- Anchors the lower end of a lifting strap to the top of a beam.
- The strap is webbing, 70 mm wide and 2 mm thick. It loops round a loose pin, 24 mm in diameter and 92 mm long, that lies level along the beam. Two holes, 6.6 mm in diameter and 78 mm apart, run level across the pin, through its axis.
- Above the pin the two plies run together and meet 48 mm above the beam's top, under a clamp. The part must stay below that.
- The beam's top is 40 mm wide, of stainless steel.
- Pull: 1.3 kN upward in normal work, 2.6 kN if the other strap goes slack.
- The webbing must not touch an edge. The pin must not wander out endwise.
- Wet air above coating baths, no grease.
- Make 80 a year.

The pin wants a roof over its two ends and an opening over the strap. A 92 mm length of square tube, 40 × 40 × 5 mm, offers both once a slot is milled in its top. It is as wide as the beam, so it can be welded along both sides.

The 30 mm inside width takes the pin with its loop, 28 mm together, and keeps it centred. The slot is 76 × 22 mm: 3 mm beyond each edge of the webbing, and over 1 mm clear of the converging plies. An 8 mm land remains at each end, and the bare pin ends bear there.

At 2.6 kN each land takes 1.3 kN. With its ends held by the walls, it bends by 1,300 × 30 / 8 = 4,875 N mm, or 146 MPa.

Two M5 threads in one side wall, 78 mm apart at pin height, take screws that keep the pin in and carry no lift. Stainless 304 suits the beam and the wet.

CAD program (build123d, mm):

```python
"""Strap shoe. Its walls centre the pin in the strap's loop, whose two plies pass clear of the slot's edges.

The origin is the middle of the tube, 20 mm above the beam's top; x runs along the beam, and z up.
"""

from build123d import *

SIDES = (-1, 1)
FRONT = (0, -1, 0)
STANDING = (Align.CENTER, Align.CENTER, Align.MIN)
SHOE_TUBE = (40, 40, 5)
SHOE_LENGTH = 92
SHOE_SLOT, SHOE_SLOT_R, SHOE_SCREW, SHOE_SCREW_X = (76, 22), 4, (5, 25), 39
STRAP_PIN_D = 24
STRAP_PIN_Z = SHOE_TUBE[1] - SHOE_TUBE[2] - STRAP_PIN_D / 2


def tube(width, height, wall):
    """Section of a rectangular tube."""
    with BuildSketch() as section:
        RectangleRounded(width, height, 2 * wall)
        RectangleRounded(width - 2 * wall, height - 2 * wall, wall, mode=Mode.SUBTRACT)
    return section.sketch


def holes(mouths, way, d, depth):
    """Holes in the piece that is being built."""
    with Locations(*[Plane(mouth, z_dir=way) for mouth in mouths]):
        Cylinder(d / 2, depth, align=STANDING, mode=Mode.SUBTRACT)


with BuildPart() as shoe:
    extrude(Plane.YZ * tube(*SHOE_TUBE), SHOE_LENGTH / 2, both=True)
    with BuildSketch():
        RectangleRounded(*SHOE_SLOT, SHOE_SLOT_R)
    extrude(amount=SHOE_TUBE[1], mode=Mode.SUBTRACT)
    mouths = [(s * SHOE_SCREW_X, SHOE_TUBE[0] / 2, STRAP_PIN_Z - SHOE_TUBE[1] / 2) for s in SIDES]
    holes(mouths, FRONT, SHOE_SCREW[0], SHOE_TUBE[2])

result = shoe.part
```
